If a robot's swing runs away, this part has to absorb the energy once and is then thrown away. One sits at each end of the swing, so a robot has two and we need 1,600 a year, plus spares.

It lies round a fixed steel rod of 44.9 mm, between a sliding pawl and a fixed post that are 80 mm apart when the pawl arrives. A rubber bush with a 5 mm flange closes each end and centres the part on the rod; its soft spigot is 60.6 mm across and 5 mm long. The base lies 42 mm below the rod's axis.

About 4.6 kJ must be taken up. The force should be even and start without a high peak, as rod and post have to survive it. It waits for years in dust and spatter.

A steel tube that folds up like a bellows takes much energy in little length, and needs no care while it waits. The flanges leave 80 − 10 = 70 mm for it.

I use 65 mm tube with a 3 mm wall. Its 59 mm bore grips the rubber spigots, and 7 mm of air round the rod lets folds form inward. Outside, 9.5 mm remain to the base. The section is π × 62 × 3 = 584 mm². I estimate a mean folding force of 107 kN over up to 49 mm, which is 5.2 kJ. That has to be proved on samples.

S235 in the annealed state folds without cracking. Two 12 mm holes face each other at half length. They take 72 mm² out of the section, so the first fold starts there and at a lower peak. The tube is sawn, drilled, tumbled and painted, which keeps a throwaway part cheap.

The model, in CadQuery:

```python
"""Crush tube. Here it stands on one end, with its axis on Z; in the robot it lies level, round the rod."""

import cadquery as cq

BORE, OUTSIDE, WIDTH = 59, 65, 70
HOLE = 12

tube = cq.Workplane("XY").circle(OUTSIDE / 2).circle(BORE / 2).extrude(WIDTH)
crush_holes = cq.Workplane("XZ", origin=(0, 0, WIDTH / 2)).circle(HOLE / 2).extrude(OUTSIDE / 2 + 1, both=True)  # the first fold starts here

result = tube.cut(crush_holes)
```
